Inside a roughness tester's drive, one frame keeps shafts, screw and motor in line; it fits a case bore 21 mm wide, from 1 to 26 mm above the sole, between end plates 109 mm apart that screw on at y = ±8.3, z = 22. From the unit's front, centre line and sole, two 3 mm guide shafts lie at y = ±7.8, z = 6; the feed screw at z = 20 has 7 x 3 mm bearings starting at x = 3.1 and 38; coupling and 12 mm wide motor fill x = 45 to 95, on a bracket whose ears rest at z = 21.5; a slide's tower, 8 mm long and at y = 5.4 to 10.2, moves between stops at x = 8 and 38; a 9 mm wide pickup passes out in front below z = 12.5; and a board and a lift plate hang at z = 14.5. A jammed motor drives the slide against a stop with 38 N; 1,200 a year.

Shafts and feed screw must stay parallel, so one piece of 6061 aluminium holds them all, milled and tumbled. It is 20.6 mm wide, 0.2 mm clear of the case on each flank, and 108.9 mm long, so that the end plates clamp the case first.

A 7 mm bore runs from the front through the first wall and 3 mm into the second, which puts both bearing seats in line. Behind it a 5.8 mm hole leaves a shoulder that touches only the outer ring.

Those walls, 5 and 4.5 mm thick, are also the slide's stops. The bay between them is open on one flank for the tower.

The motor's bay is 12.4 mm wide and open at the top, so the motor is lowered in. Its 4.1 mm flanks have room for the M2 and M1.6 threads. Corners of 2.2 mm suit a 4 mm cutter.

Below z = 14.5 only legs at the ends remain, to hold the shafts. The pickup passes between the front pair through a 10.8 mm gap.

The part in build123d (millimetres):

```python
"""Drive frame."""

from build123d import *

DRIVE_L = 115
END_T = 3
FRAME_L = DRIVE_L - 2 * END_T - 0.1  # so that the end plates clamp the case
FRAME_W, FRAME_TOP, DECK, FOOT, LEG_GAP = 20.6, 25.8, 14.5, 3, 10.8
NUT_BAY, NUT_ROOF, MOTOR_BAY, LEG_X = (8, 38), 24.6, (42.5, 109.6), 108  # the motor's bay runs on past the motor, to clear the solder pads of a connector at the rear of the board below
BAY_W, MILL_R = 12.4, 2.2
SCREW_Z = 20
BEARING_D = 7
BEARING_W = 3
RING_CLEAR = 5.8
MOTOR_X = 63
BRACKET_X = (59.5, MOTOR_X)
EAR_Z = 21.5
NOTCH_X, EAR_SCREWS = (BRACKET_X[0] - 0.1, MOTOR_X + 0.1), [(sum(BRACKET_X) / 2, y) for y in (8.3, -8.3)]
END_SCREWS, END_DEPTH = [(8.3, 22), (-8.3, 22)], 6.5
SHAFT_D = 3
SHAFT_Y = 7.8
SHAFT_Z = 6
SHAFT_SCREWS = [(x, y) for x in (5.5, 110) for y in (SHAFT_Y, -SHAFT_Y)]
LIFT_SCREWS = [(47, -8.3), (53, -8.3)]  # a ball-end key reaches them past the shaft
PCB_SCREWS = [(72, -8), (102, -8), (102, 8)]
SMALL = 1.6
TAP_DEPTH = 4.5
UP, DOWN = (Align.CENTER, Align.CENTER, Align.MIN), (Align.CENTER, Align.CENTER, Align.MAX)
CUT = Mode.SUBTRACT


def corners(x, y):
    return [(x[0], y[0]), (x[1], y[0]), (x[1], y[1]), (x[0], y[1])]


def about(size, middle=0):
    return middle - size / 2, middle + size / 2


def block(x, y, z):
    return Solid.make_box(x[1] - x[0], y[1] - y[0], z[1] - z[0], Plane((x[0], y[0], z[0])))


ends = (END_T, END_T + FRAME_L)
with BuildPart() as frame:
    add(block(ends, about(FRAME_W), (FOOT, FRAME_TOP)))
    add(block((NUT_BAY[0], LEG_X), about(FRAME_W), (FOOT, DECK)), mode=CUT)
    add(block(ends, about(LEG_GAP), (FOOT, DECK)), mode=CUT)
    for x, y, top in ((NUT_BAY, (-BAY_W / 2, FRAME_W), NUT_ROOF), (MOTOR_BAY, about(BAY_W), FRAME_TOP)):
        with BuildSketch() as pocket:
            Polygon(*corners(x, y), align=None)
            fillet(pocket.vertices(), MILL_R)
        extrude(amount=top, mode=CUT)
    add(block(NOTCH_X, about(FRAME_W), (EAR_Z, FRAME_TOP)), mode=CUT)
    with Locations(Plane.YZ):
        with Locations((0, SCREW_Z)):
            Cylinder(BEARING_D / 2, NUT_BAY[1] + BEARING_W, align=UP, mode=CUT)
            Cylinder(RING_CLEAR / 2, MOTOR_BAY[0], align=UP, mode=CUT)
        with Locations((SHAFT_Y, SHAFT_Z), (-SHAFT_Y, SHAFT_Z)):
            Cylinder(SHAFT_D / 2, DRIVE_L, align=UP, mode=CUT)
        with Locations([(*p, x) for p in END_SCREWS for x in ends]):
            Cylinder(1, 2 * END_DEPTH, mode=CUT)  # M2
    with Locations([(*p, DECK) for p in LIFT_SCREWS + PCB_SCREWS]):
        Cylinder(SMALL / 2, TAP_DEPTH, align=UP, mode=CUT)
    with Locations([(*p, EAR_Z) for p in EAR_SCREWS] + [(*p, SHAFT_Z) for p in SHAFT_SCREWS]):
        Cylinder(SMALL / 2, TAP_DEPTH, align=DOWN, mode=CUT)

result = frame.part
```
